Users fill this robot's two water tanks from underneath, and each filling neck needs a stopper that they can take out with a fingertip and push back hundreds of times. The neck is 10.4 mm outside, with a bore of 7.6 mm at the mouth that narrows slightly over its 7.1 mm length and opens into the tank. From the neck's end face, a plate with the wiping pad lies below: a slot in it, 17 mm wide, runs from the neck to 34 mm beyond, but the pad closes the slot and can come as near as 3 mm. The robot works at any angle on upright glass, so water will stand against the stopper. Yearly need: 100,000.

A stopper that seals at any angle and survives careless fingers is best made of rubber. Silicone, compression moulded in one piece, does it without a separate seal.

The plug is 7.9 mm across in a 7.6 mm bore, so it presses on the wall all round. Just past the neck's inner end a bead of 8.3 mm catches inside the tank and keeps the plug from creeping out. The tip tapers to 6.6 mm to find the hole, and the plug is hollow from that end, with a wall of about 1.4 mm, so it can fold inward as the bead passes.

Outside, an 11.4 mm flange bears on the neck's end. A tab 9 mm wide and 1.5 mm thick reaches 20 mm from the centre and lies flat; bent down, away from the tank, it peels the plug out from one side. Two ribs 0.8 mm high give a wet finger hold. Total height below the neck is 2.3 mm, within the 3 mm.

CAD program (CadQuery, mm):

```python
"""Fill cap. Its flange bears on z = 0, and its bead catches inside the tank. Its tab lies flat; bent down, away from the tank, it peels the cap out."""

import cadquery as cq

DRAFT = 0.6
TANK_Z = 15
TANK_WALL = 1.6
NECK_D = 10.4
NECK_BORE = 7.6
NECK_Z = 9.5
PLUG_GRIP, PLUG_BEAD, TAB_T, TAB_W, TAB_LENGTH = 0.15, 0.35, 1.5, 9, 20


def turned(profile):
    """Revolves a polygon of (radius, z) about z."""
    return cq.Workplane("XZ").polyline(profile).close().revolve(360, (0, 0), (0, 1))


r, neck, flange = NECK_BORE / 2, TANK_Z + TANK_WALL - NECK_Z, NECK_D / 2 + 0.5
cap = turned([(0, -TAB_T), (flange, -TAB_T), (flange, 0), (r + PLUG_GRIP, 0), (r + PLUG_GRIP, neck + 0.1), (r + PLUG_BEAD, neck + 0.5), (r + PLUG_BEAD, neck + 0.8),
              (r - 0.5, neck + 2.2), (r - 1.2, neck + 2.2), (r - 1.3, 0), (0, 0)])

tab_reach = TAB_LENGTH - TAB_W / 2
tab = (
    cq.Workplane("XY", origin=(0, 0, -TAB_T))
    .center(0, tab_reach / 2)
    .slot2D(tab_reach + TAB_W, TAB_W, 90)
    .extrude(TAB_T)
)

ribs = (
    cq.Workplane("YX", origin=(0, 0, -TAB_T))
    .pushPoints([(y, 0) for y in (TAB_LENGTH - 3, TAB_LENGTH - 6)])
    .slot2D(4 + 1.4, 1.4, 90)
    .extrude(0.8, taper=DRAFT)
)

result = cap.union(tab).union(ribs)
```
